A timber grab's narrow jaw is a box between two wear-steel side plates, 35 mm apart. This part closes the box along its back, the side away from the logs. One per grab, 300 a year.

From the jaw's pivot, with y toward the tip, z up and the jaw closed:

- The side plates' back edge leaves a 58 mm radius round the pivot as a straight line. It then follows an arc of 346 mm radius about (338, 70).
- A solid tip block takes over where that arc's radius points 50° below horizontal.
- A pivot tube of 70 mm passes through at the origin.
- The box bends under up to 21 kN at the tip.
- The back drags over stones, and welds there must survive it.
- Rain gets in. It must run out with the jaw closed, and also when it is swung open by 112° and the tip points down.

The side plates are hard and the strip needn't be, if it stays behind them. I set it 6 mm inside their edges, so that they take the scraping and the outside fillet welds lie in the step. That allows 10 mm S355, which rolls and welds easily.

It is laser-cut 35 mm wide and then rolled. A straight part of 148 mm runs from near the pivot tube, and an arc of about 85° with a 330 mm inside radius follows the edge to the tip block. As the box's outer flange it works together with the side plates in bending.

Two 12 mm drains let the water out. One lies at the bottom of the arc, the lowest point with the jaw closed. The other is 3° short of the tip block, where water gathers when the jaw hangs open. Each position needs its own hole.

CAD program (CadQuery, mm):

```python
"""Back strip.

Not drawn from the jaw's pivot: the origin is on the inner face, mid-width, where the straight part meets the arc. x runs along the straight part toward the arc, y across the strip, z out of the box.
"""

import math
import cadquery as cq

PLATE = 10
BOX_GAP = 35  # between the narrow jaw's cheeks
BOX_STEP = 6  # strips and tip block lie so far behind the cheeks' edges, which shield their fillets
CHEEK_BACK = (338, 70, 346)
CHEEK_HUB_R = 58
BACK_START = 42
BACK_END = -50
DRAIN_D, DRAIN_ANGLES = 12, (-90, BACK_END - 3)  # in the back strip, where the box is lowest with the jaws closed and open


def polar(length, angle, start=(0, 0)):
    return start[0] + length * math.cos(math.radians(angle)), start[1] + length * math.sin(math.radians(angle))


def bearing(a, b):
    return math.degrees(math.atan2(b[1] - a[1], b[0] - a[0]))


def flank(a, b):
    """The straight edge from circle a to circle b of an outline: its outward angle and its two ends."""
    angle = bearing(a, b) - math.degrees(math.acos((a[2] - b[2]) / math.dist(a[:2], b[:2])))
    return angle, polar(a[2], angle, a), polar(b[2], angle, b)


CHEEK_HUB = (0, 0, CHEEK_HUB_R)
BOX_HUB, BOX_BACK = [(y, z, r - BOX_STEP) for y, z, r in (CHEEK_HUB, CHEEK_BACK)]
BACK_FLANK = flank(BOX_HUB, BOX_BACK)
BACK_STRIP = (math.dist(*BACK_FLANK[1:]) - BACK_START, BACK_END - BACK_FLANK[0], BOX_BACK[2] - PLATE)  # straight length, rolled angle, inside radius
BACK_DRAINS = [angle - BACK_FLANK[0] for angle in DRAIN_ANGLES]  # from the start of the roll


def make_strip(straight, angle, radius, drains=()):
    section = cq.Workplane("YZ").rect(BOX_GAP, PLATE, centered=(True, False))
    roll = section.revolve(angle, (0, -radius), (1, -radius), combine=False)
    strip = (
        cq.Workplane("YZ")
        .rect(BOX_GAP, PLATE, centered=(True, False))
        .extrude(-straight)
        .union(roll)
    )
    for turn in drains:
        drain = cq.Workplane("XY", origin=(0, 0, -PLATE / 2)).circle(DRAIN_D / 2).extrude(2 * PLATE)
        strip = strip.cut(drain.rotate((0, 0, -radius), (0, 1, -radius), turn))
    return strip


result = make_strip(*BACK_STRIP, BACK_DRAINS)
```
